Each side of a robot's wrist has an open gear pocket full of oil, and this part shuts it. The same piece must fit both sides; that makes 2,000 a year.

Measure from the bend axis, on the wrist's flat rim. The rim's outline is a band round two circles: radius 110 at the bend axis, and radius 98 at a point 220 mm behind it. The pocket inside has a radius of 78 at both. Gears 114 mm across stand 15 mm proud of the rim at 0, 110 and 220 mm, and shaft ends 19 mm.

M6 threads, 12 deep: radius 100 from the bend axis at ±30° and ±90° from forward; 110 mm behind it, 94 to either side; radius 88 from the rear point at ±90° and ±150°. Expect knocks against fixtures, and keep the weight down.

It needs a stiff, oil-tight shell that clears 19 mm of shaft end and survives knocks. Aluminium A356, sand-cast, gives a domed shape with thick edges and a thinner crown, and a pattern is cheap against a pressing die of this depth.

- The outside follows the rim and rounds in to a crown, so a fixture glances off. The crown is 33 mm high over the rear point and slopes up by 5° toward the bend axis.
- Inside, the hollow is 25 mm high at its rear point, 6 mm above the shaft end. The crown is about 8 mm thick.
- The edge is 24 mm wide, enough for the screws and a broad sealing face, which is milled flat.
- Ten 7 mm holes have counterbored seats 10 mm above the joint, in scallops open to the outside, so a key reaches them straight.
- The shape is symmetrical about its long axis, so one casting fits both sides.

The part in CadQuery (millimetres):

```python
"""Cheek cover."""

import math
import cadquery as cq

STOCK = 4  # on cast faces that are machined
COARSE = {5: 5.8, 6: 7, 10: 12}  # ISO 273
CROSS_X = -220
COVER_H = 33
COVER_SLOPE = 5
CHEEK = [(0, 0, 110), (CROSS_X, 0, 98)]


def polar(r, angle):
    return r * math.cos(math.radians(angle)), r * math.sin(math.radians(angle))


def taut(circles, inset=0):
    """The outline of a band round circles (u, v, r), anticlockwise; it runs inside those with a negative radius."""
    circles = [(cq.Vector(u, v), r - inset) for u, v, r in circles]
    runs = []
    for (a, ra), (b, rb) in zip(circles, circles[1:] + circles[:1]):
        along = b - a
        angle = math.atan2(along.y, along.x) - math.acos((ra - rb) / along.Length)
        out = cq.Vector(math.cos(angle), math.sin(angle))
        runs.append((a + out * ra, b + out * rb))
    edges = []
    for (p, q), (following, _) in zip(runs, runs[1:] + runs[:1]):
        edges += [cq.Edge.makeLine(p, q), cq.Edge.makeTangentArc(q, q - p, following)]
    return cq.Wire.assembleEdges(edges)


def stack(circles, levels, ruled=True):
    """A solid through one outline at several (height, inset)."""
    return cq.Solid.makeLoft([taut(circles, inset).moved(cq.Location((0, 0, z))) for z, inset in levels], ruled)


COVER_SCREWS = [polar(100, a) for a in (-90, -30, 30, 90)] + [(CROSS_X / 2, v) for v in (-94, 94)] + [(CROSS_X + polar(88, a)[0], polar(88, a)[1]) for a in (90, 150, 210, 270)]
COVER_SEAT = 10


def dome(circles, blends, height):
    """A crown over two circles that rises toward the bend axis; blends: how far it rounds in over each."""
    outlines, (out0, rise0) = [], polar(1, 6)
    for out, rise in (polar(1, angle) for angle in range(6, 91, 14)):
        share = (rise - rise0) / (1 - rise0)
        at = cq.Location((CROSS_X, 0, (height + STOCK) * share - STOCK), (0, 1, 0), -COVER_SLOPE * share)
        outline = taut([(u - CROSS_X, v, r - blend * (out0 - out)) for (u, v, r), blend in zip(circles, blends)])
        outlines.append(outline.moved(at))
    return cq.Solid.makeLoft(outlines)


def cover_skin():
    skin = cq.Workplane(obj=dome(CHEEK, (46, 24), COVER_H))
    recess = stack([(0, 0, 8.5), (30, 0, 18)], [(COVER_SEAT + 2, 0), (70, -3)])
    for u, v in COVER_SCREWS:
        outward = (u - min(max(u, CROSS_X), 0), v, 0)
        skin = skin.cut(recess.moved(cq.Location(cq.Plane((u, v, 0), outward, (0, 0, 1)))))
    return skin


def cover_room():
    pocket = [(u, v, r - 24) for u, v, r in CHEEK]
    return dome(pocket, (30, 14), COVER_H - 8)


below = cq.Workplane("XY").box(800, 400, 20, centered=(True, True, False)).translate((0, 0, -20))

cover = (
    cover_skin()
    .cut(below)
    .cut(cover_room())
    .copyWorkplane(cq.Workplane("XY", origin=(0, 0, COVER_SEAT + 2)))
    .pushPoints(COVER_SCREWS)
    .cboreHole(COARSE[6], 13, 2)
)

result = cover
```
